- Bottom of a welded hydraulic oil tank in a truck's rear cabinet; it also holds the tank down. Yearly need: 100.
- Datum: the tank's centre, y to the rear.
- Tank walls stand on it: 264 × 210 mm outside, 3 mm sheet, oil-tight.
- It rests on a flat steel floor. Two M8 threads lie under the floor at x ±108, y 123.
- The tank slides out to the rear. A battery stands at x -147 and a door post at x 139; the door is at y 166.
- Hoses and a cable rise through the floor at y 119, within 55 mm of the centre; the hoses are 12 mm thick.
- Weight with oil and pump about 57 kg; braking at up to 2.8 m/s², when the truck is empty.

Only the rear can be reached with a spanner, so both hold-down bolts sit there, on ears that are part of the base. Braking pushes with just 57 × 2.8 = 160 N, and two M8 bolts hold that easily.

The base is laser cut from 6.35 mm S235, flat, with no bends. It is stiff enough to slide on and welds well to the thin walls. It stands out 4 mm all round them, which gives a ledge for an outside fillet weld that can be tested for leaks.

At 272 mm wide it passes between battery and door post. The ears reach back to y 137 and start 86 mm from the centre. Between them the edge stays at y 109, 4 mm short of the hoses. The bolt holes are 9 mm.

The part in OpenSCAD (millimetres):

```openscad
// Tank base.

$fn = 96;

T6 = 6.35;
CLEAR_8 = 9;  // clearance hole for an M8 screw
TANK_X = 247;
TANK_Y = 200;
TANK_SIZE = [264, 210, 345];
TANK_HOLES = [for (a = [-108, 108]) [TANK_X + a, 323]];

w = TANK_SIZE[0] / 2 + 4;
d = TANK_SIZE[1] / 2 + 4;
ear_x = 86;   // inner side of each ear
ear_y = 137;  // top of the ears
ear_r = 5;
eps = 0.1;

// The right ear, with its two top corners rounded.
module ear() {
    hull() {
        for (x = [ear_x + ear_r, w - ear_r])
            translate([x, ear_y - ear_r]) circle(ear_r);
        translate([ear_x, 0]) square([w - ear_x, d]);
    }
}

module outline() {
    translate([-w, -d]) square([2 * w, 2 * d]);
    ear();
    mirror([1, 0]) ear();
}

difference() {
    linear_extrude(T6) outline();
    translate([-TANK_X, -TANK_Y, -eps])
        for (p = TANK_HOLES)
            translate(p) cylinder(d = CLEAR_8, h = T6 + 2 * eps);
}
```
